We need the body of an indoor, wall-hung panelboard: back, sides and front edges. Separate end walls close top and bottom. The finished panel weighs 45 kg and two people lift it, so keep this part under 13 kg.

Take x and z from the middle of the back. The trim in front is 514 x 1225 mm, and its rear face lies 150 mm off the wall. Six of its M6 screws come at x ±239.5, z 0 and ±457.2, into clinch nuts that need 8.7 mm holes. The chassis reaches at most 153 mm from the middle, goes in from the front and hangs on M6 studs at x ±61, z -444.5 and 382.5. An earth bar sits on M5 studs at x -200, z -400.5 and -164.5, and needs bare metal. Stud heads are up to 1.3 mm high and mustn't touch the wall. Framing is at 406 mm centres. Electricians cut their own cable entries. 12,000 a year.

The box has to carry 45 kg, give trim and chassis their fixing points, and stay under 13 kg itself.

It is one sheet of 1.5 mm galvanised steel, folded four times into back, sides and two inturned front flanges. That weighs 12.5 kg (868 x 1225 x 1.5 mm); 2 mm sheet would make it 16.7. Zinc protects it without paint, so the earth bar and chassis studs meet bare metal. At 12,000 a year a punching turret and a brake do the work without a large die.

The flanges are 32 mm wide. They hold the six trim nuts and leave 450 mm between them for the chassis, which reaches at most 153 mm from the middle.

Each stud stands on a seat embossed 2 mm inward, 22 mm across for M6 and 18 for M5. A 1.3 mm head then stays 0.7 mm off the wall.

Four 9 mm wall holes, 406 x 1118 mm apart, meet the framing. Each takes 45 x 9.81 / 4 = 110 N. There are no knockouts, since entries are cut on site.

CAD program (FreeCAD, mm):

```python
"""Box. The studs' heads lie behind embossed seats, clear of the wall."""

import FreeCAD as App
import Part
from FreeCAD import Vector
from math import radians, tan

SIDES = (-1, 1)
M5 = 5
M6 = 6
CLINCH_M6 = 8.7
WIDTH, HEIGHT = 514, 1225
MID = HEIGHT / 2
BOX_D = 150
SHEET, BEND = 1.5, 1.5  # gauge and inner radius of all folded steel
BOX_FLANGE = 32
WALL_HOLE, WALL_HOLES = 9, [(x, z) for x in (-203, 203) for z in (-559, 559)]
SCREW_INSET = 17.5
SCREW_ROWS = 457.2
SIDE_SCREWS = [(s * (WIDTH / 2 - SCREW_INSET), k * SCREW_ROWS) for s in SIDES for k in (-1, 0, 1)]
STUD_X, STUD_ZS = 61, (168, 995)
STUD_SEATS, STUD_SEAT_H = {M5: 18, M6: 22}, 2  # embossed in the box
STUDS = [(s * STUD_X, z) for s in SIDES for z in STUD_ZS]
TERMINAL_PITCH = 9
GROUND_WAYS = 25
GROUND_X, GROUND_Z = -200, 330
FRONT = Vector(0, -1, 0)


def block(inset, radius):
    """The box's full height, inset on its four sides, with rounded upright edges."""
    solid = Part.makeBox(WIDTH - 2 * inset, BOX_D - 2 * inset, HEIGHT,
                         Vector(inset - WIDTH / 2, inset, -MID))
    uprights = [e for e in solid.Edges if abs(e.Length - HEIGHT) < 0.01]
    return solid.makeFillet(radius, uprights)


def discs(y, diameter, centres):
    """Discs of the sheet's thickness, from y toward -y."""
    return [Part.makeCylinder(diameter / 2, SHEET, Vector(x, y, z), FRONT) for x, z in centres]


def drafted(y, diameter, centres, amount, angle):
    """Discs from y toward -y whose walls lean in by the draft angle."""
    top = diameter / 2 - amount * tan(radians(angle))
    return [Part.makeCone(diameter / 2, top, amount, Vector(x, y, z), FRONT) for x, z in centres]


def terminals(ways):
    return [(k - (ways - 1) / 2) * TERMINAL_PITCH for k in range(ways)]


def bar_fixings(ways):
    return [s * (terminals(ways)[-1] + 10) for s in SIDES]


GROUND_STUDS = [(GROUND_X, GROUND_Z + z) for z in bar_fixings(GROUND_WAYS)]

opening = WIDTH - 2 * BOX_FLANGE
box = block(0, BEND + SHEET).cut(block(SHEET, BEND))
box = box.cut(Part.makeBox(opening, 2 * SHEET, HEIGHT, Vector(-opening / 2, 0, -MID)))
box = box.cut(discs(SHEET, CLINCH_M6, SIDE_SCREWS))
box = box.cut(discs(BOX_D, WALL_HOLE, WALL_HOLES))  # 8 mm wall anchors
for size, studs in ((M6, STUDS), (M5, GROUND_STUDS)):
    seats = [(x, z - MID) for x, z in studs]
    box = box.fuse(drafted(BOX_D - SHEET, STUD_SEATS[size], seats, STUD_SEAT_H, 45))
    box = box.cut(drafted(BOX_D, STUD_SEATS[size], seats, STUD_SEAT_H, 45))
    box = box.cut(discs(BOX_D - STUD_SEAT_H, size, seats))

result = box.removeSplitter()
Part.show(result)
```
